- Joins two drives of a robot arm, J4 (roll) and J5 (wrist).
- Datum: centre of J4's seam, y along its axis towards the wrist.
- J5's axis is parallel to z at y = 476; its seam lies at z = 62 and its output points to +z.
- Both outputs are alike: face 40 mm past the seam, 46 mm spigot 2.5 mm high, a 26.7 mm nose 8 mm long, eight M5 on a 36 mm circle, one 4 mm dowel. The screws are driven from the far side, towards the drive. Each drive's fixed 90 mm rim needs a cover with a 96 × 4 mm lip seal at the seam.
- A round cap closes each access opening: 100 mm rim, 74.9 mm spigot, six M3 on 84 mm.
- The tool end swings beneath, up to z = 55 and within 220 mm of J5's axis.
- A cable coil 43 mm wide and 332 mm long lies inside.
- Bending at J4 up to 230 N m.
- Oily mist, IP54; 400 a year.

Two hubs at right angles, joined by a hollow beam, suit one sand casting in A356-T6. A tube with separate hubs would add two joints to align and seal.

The beam cannot run along J4's axis, because the screws there are driven in from that end. It is cranked to one side and starts 53 mm off the axis, just outside the 100 mm hub. Its underside then rises 15 mm towards J5, which leaves about 5 mm over the swinging tool end; level, it would touch.

The section is 72 × 57 mm with 4 mm walls. Inside, 49 mm of height takes the cable coil. At 230 N m the bending stress is 230,000 / 15,000 = 15 MPa.

Each hub has a skirt round the drive's rim, with the lip seal's seat at its mouth. The beam passes close over the first hub's opening and hampers boring, so that bore stays as cast at 78 mm and its cap seals on the face. The other is machined to 75 mm for an O-ring.

The model, in CadQuery:

```python
"""Forearm. Here y = 0 lies 138 before the centre of J4's seam, level with the elbow's axis J3; x and z are as in the brief."""

import math
import cadquery as cq

FOREARM = 614  # J3 to J5, along J4
SEAM_4 = 138
SEAM_5 = 62
SEAM_GAP = 1
DRAFT = 1.2
WALL = 4
STOCK = 2
PRINT = 24  # core prints
LEAD = 0.5  # lead-in chamfers
SLIP = 0.04
PITCH = {3: 0.5, 4: 0.7, 5: 0.8, 6: 1, 8: 1.25, 10: 1.5}
CLEAR = {3: 3.4, 4: 4.5, 5: 5.5, 6: 6.6, 8: 9, 10: 11}
WASHER = {5: (9, 1), 6: (11, 1.6)}  # hardened and captive, under the heads of the links' screws
DOWEL = 4
DOWEL_LEAD = 0.4
LINK_PILOT = 2.5
SEAL_WIDE = 4
SEAM_SEAL = 3  # the section of the lip seal in a link's skirt


class SMALL:
    """The small size of cartridge, with the places along its axis worked out."""
    barrel, flange, neck = 100, 90, 28
    bore, cross_wide, inner = 16, 12, 46
    link_pcd, link_screw, link_screws, web = 36, 5, 8, 8
    out = neck + cross_wide  # output face
    recess = flange + 2  # the link's skirt round the flange
    seam_seal = flange + 2 * SEAM_SEAL
    web_back = out + web
    spot = link_pcd + WASHER[link_screw][0] + 0.5
    link_bore = bore + 11
    dowel_turn = 180 / link_screws


RIM_DEEP = 11
COVER_THREAD = 7
CAP_PCD, CAP_SCREWS, CAP_TURN = 84, 6, 0
CAP_BORE = 75
CAP_LOOSE = 78  # the bore in the forearm's first hub stays as cast, since the beam keeps the spindle off; a gasket seals that cap
BLEND = 4
FORE_WIDE, FORE_HIGH, FORE_CORNER, FORE_UNDER, FORE_RISE = 72, 57, 11, 53, 15  # underside over J4 at the elbow, and its rise to the wrist
FORE_START, FORE_HUB = 150, 73


def polar(d, turn):
    return d / 2 * math.cos(math.radians(turn)), d / 2 * math.sin(math.radians(turn))


def circle_of(pcd, count, turn=0):
    return [polar(pcd, turn + 360 * k / count) for k in range(count)]


def broken(profile):
    """A turned profile of (diameter, z) corners, with the chamfer cut that a third number asks for."""
    out = []
    for k, (d, z, *size) in enumerate(profile):
        for d2, z2, *_ in (profile[k - 1], profile[(k + 1) % len(profile)]) if size else ():
            share = size[0] / math.hypot((d2 - d) / 2, z2 - z)
            out.append((d + (d2 - d) * share, z + (z2 - z) * share))
        out += [] if size else [(d, z)]
    return out


def turned(*profile):
    """The solid of a turned profile, about z."""
    points = [(d / 2, z) for d, z in broken(profile)]
    return cq.Workplane("XZ").polyline(points).close().revolve(360, (0, 0, 0), (0, 1, 0)).val()


def tap_drill_depth(size, depth):
    return depth + 3 * PITCH[size]


def thread_hole(size, depth):
    """A blind tapped hole, down from z = 0."""
    core, deep = size - PITCH[size], tap_drill_depth(size, depth)
    return turned((0, 0), (size, 0), (size, -depth), (core, -depth), (core, -deep), (0, -deep))


def tapped(part, size, depth, points, at):
    """Cuts blind tapped holes into the face that is the xy plane of at."""
    hole = thread_hole(size, depth)
    for x, y in points:
        part = part.cut(hole.moved(at * cq.Location((x, y, 0))))
    return part


def blend(part, kept, size):
    """Fillets the edges along which a casting's bodies meet: those that none of the kept bodies had."""
    old = [edge for body in kept for edge in body.Edges()]

    def is_new(edge):
        point = cq.Vertex.makeVertex(*edge.positionAt(0.37).toTuple())
        return all(other.distance(point) > 1e-3 for other in old)

    return part.edges().filter(is_new).fillet(size)


def frame(origin, z, x):
    return cq.Location(cq.Plane(origin=origin, xDir=x, normal=z))


def skirt_core(s):
    """Profile of the core in a link's skirt and through its web."""
    cored, floor, neck = s.recess - 2 * STOCK, s.out - LINK_PILOT - STOCK, s.link_bore - 2 * STOCK
    return [(0, -PRINT), (cored - 6, -PRINT), (cored - 1, -STOCK - 1), (cored - 3, floor, 3), (neck, floor), (neck, s.web_back + STOCK)]


def cap_core(inside, z, cored=CAP_BORE - 2 * STOCK):
    """Profile of the core under a round cap whose seat lies at z."""
    return [(inside, z - RIM_DEEP, 3), (cored, z - RIM_DEEP), (cored, z + STOCK + 1), (cored - 6, z + PRINT), (0, z + PRINT)]


def link_points(s):
    return circle_of(s.link_pcd, s.link_screws)


def cap_points():
    return circle_of(CAP_PCD, CAP_SCREWS, CAP_TURN)


def link_seat(s):
    floor, pilot, dowel = s.out - LINK_PILOT, s.inner + SLIP, DOWEL + 0.02
    seat = turned((0, SEAM_GAP), (s.seam_seal + 2 * LEAD, SEAM_GAP), (s.seam_seal, SEAM_GAP + LEAD), (s.seam_seal, SEAM_GAP + SEAL_WIDE), (s.recess, SEAM_GAP + SEAL_WIDE),
                  (s.recess, floor), (pilot, floor, LEAD), (pilot, s.out), (s.link_bore, s.out, LEAD),
                  (s.link_bore, s.web_back), (s.spot, s.web_back), (s.spot, s.web_back + STOCK + 1), (0, s.web_back + STOCK + 1))
    screws = cq.Workplane("XY", origin=(0, 0, s.out)).pushPoints(link_points(s)).circle(CLEAR[s.link_screw] / 2).extrude(s.web)
    pin = turned((0, 0), (dowel + 2 * DOWEL_LEAD, 0), (dowel, DOWEL_LEAD), (dowel, s.web), (0, s.web))
    x, y = polar(s.link_pcd, s.dowel_turn)
    return cq.Workplane(obj=seat).union(screws).union(pin.moved(cq.Location((x, y, s.out)))).val()


def cut_link_seat(part, s, at):
    """Skirt with its seal's seat, pilot, screw holes and dowel hole by which a link sits on a drive's output."""
    return part.cut(link_seat(s).moved(at))


def cut_cap_seat(part, at):
    """Bore and threads for a round cap."""
    bore = turned((0, 0), (CAP_BORE + 2 * LEAD, 0), (CAP_BORE, -LEAD), (CAP_BORE, -RIM_DEEP - 1), (0, -RIM_DEEP - 1))
    return tapped(part.cut(bore.moved(at)), 3, COVER_THREAD, cap_points(), at)


FORE_HUBS = (frame((0, SEAM_4, 0), (0, 1, 0), (1, 0, 0)), frame((0, FOREARM, SEAM_5), (0, 0, 1), (1, 0, 0)))


def fore_beam(inset):
    """The beam with the crank that carries it on the first hub: one side view, drafted both ways from x = 0."""
    back, knee, under, top = FORE_START + inset, SEAM_4 + FORE_HUB - BLEND - inset, FORE_UNDER + inset, FORE_UNDER + FORE_HIGH - inset
    side = (
        cq.Sketch()
        .polygon([(back, 0), (knee, 0), (knee, under), (FOREARM, under + FORE_RISE), (FOREARM, top + FORE_RISE), (back, top), (back, 0)])
        .vertices(cq.selectors.NearestToPointSelector((back, top, 0)))
        .fillet(FORE_CORNER + 4 - inset)
        .reset()
        .vertices(cq.selectors.NearestToPointSelector((knee, under, 0)))
        .fillet(BLEND + inset)
        .reset()
    )
    return (
        cq.Workplane("YZ")
        .placeSketch(side)
        .extrude(FORE_WIDE / 2 - inset, taper=DRAFT)
        .faces(">X")
        .edges()
        .filter(lambda e: e.Center().z > 5 and e.Center().y < FOREARM - 5)
        .fillet(FORE_CORNER - inset)
        .mirror("YZ", union=True)
    )


def forearm_outside():
    hub = turned((0, SEAM_GAP), (SMALL.barrel, SEAM_GAP), (SMALL.barrel, FORE_HUB), (0, FORE_HUB))
    beam = fore_beam(0)
    hubs = [hub.moved(at) for at in FORE_HUBS]
    return blend(beam.union(hubs[0]).union(hubs[1]), [beam.val(), *hubs], 3)


def forearm_core():
    s = SMALL
    core = fore_beam(WALL)
    for at in FORE_HUBS:  # skirt, web and the cap's rim stay whole
        for low, high in ((0, s.out + 3), (FORE_HUB - RIM_DEEP, FORE_HUB)):
            core = core.cut(turned((0, low), (s.barrel + 1, low), (s.barrel + 1, high), (0, high)).moved(at))
        core = core.cut(turned((0, 0), (s.spot + 20, 0), (s.spot + 20, s.web_back + STOCK), (0, s.web_back + STOCK)).moved(at))
    for at, cored in zip(FORE_HUBS, (CAP_LOOSE, CAP_BORE - 2 * STOCK)):
        inside = s.barrel - 2 * WALL
        core = core.union(turned(*skirt_core(s), (inside, s.web_back + STOCK, 3), *cap_core(inside, FORE_HUB, cored)).moved(at))
    return core


arm = forearm_outside().cut(forearm_core())
for at in FORE_HUBS:
    arm = cut_link_seat(arm, SMALL, at)
arm = tapped(arm, 3, COVER_THREAD, cap_points(), FORE_HUBS[0] * cq.Location((0, 0, FORE_HUB)))
arm = cut_cap_seat(arm, FORE_HUBS[1] * cq.Location((0, 0, FORE_HUB)))

result = arm
```
